Two posts, each 45 mm square, stand 200 mm apart at the end of a cabinet. This part ties their upper ends together; we need 6,000 a year.

Measure from the posts' outer face and from their top ends. The cabinet's top lies on the post ends and may put 200 N on this part. A 6 mm side panel comes up from below, with its faces 27 and 33 mm in from the outer face. Its upper edge stops 15 mm below the post ends and needs holding there. A moulding hangs outside, covering the uppermost 22 mm, and nothing of this part should show below it. The joints to the posts are made in our shop and never come apart. Heated indoor air.

The moulding hides 22 mm, so the rail is 22 mm high. It is 45 mm wide, the posts' full depth, which gives the top a broad seat. It is sawn from pine with the grain along its 200 mm length.

A groove 6.5 mm wide and 8 mm deep in the underside takes the panel's edge with 1 mm to spare above it. Counting only the 14 mm of wood over the groove, 200 N spread along the rail gives about 3.4 MPa, which pine carries easily.

Each end has two 6 mm dowel holes, 16 mm deep, for glued dowels. They reach 1 mm below the groove's floor, so both go on its outer side, 9 and 20 mm from the face. The nearer one clears the groove by 3.5 mm.

CAD program (CadQuery, mm):

```python
"""Upper side rail.

y = 0 is the posts' outer face; z = 0 is the rail's underside, 22 mm below the post ends.
"""

import cadquery as cq

HEIGHT = 914
CASE_D = 290
PLAY = 0.5
POST = 45
TOP_T = 15
CROWN = 22
PANEL_IN = 27
PANEL_T = 6
GROOVE = 8
SIDE_L = CASE_D - 2 * POST
POST_H = HEIGHT - TOP_T
CROWN_Z = POST_H - CROWN
GROOVE_W = PANEL_T + PLAY
GROOVE_AT = PANEL_IN + PANEL_T - GROOVE_W / 2
DOWEL_L = 30
SMALL = 6
HALF_DEEP = DOWEL_L / 2 + 1
UPPER_DOWELS = [(9, POST_H - 12), (20, POST_H - 12)]
BOTH = (-1, 1)

part = cq.Workplane("XY").box(SIDE_L, POST, CROWN, centered=(True, False, False))
groove = cq.Workplane("XY", origin=(0, GROOVE_AT, 0)).box(SIDE_L, GROOVE_W, 2 * GROOVE)
part = part.cut(groove)

for s in BOTH:
    dowel_holes = (
        cq.Workplane("YZ", origin=(s * SIDE_L / 2, 0, 0))
        .pushPoints([(y, z - CROWN_Z) for y, z in UPPER_DOWELS])
        .circle(SMALL / 2)
        .extrude(-s * HALF_DEEP)
    )
    part = part.cut(dowel_holes)

result = part
```
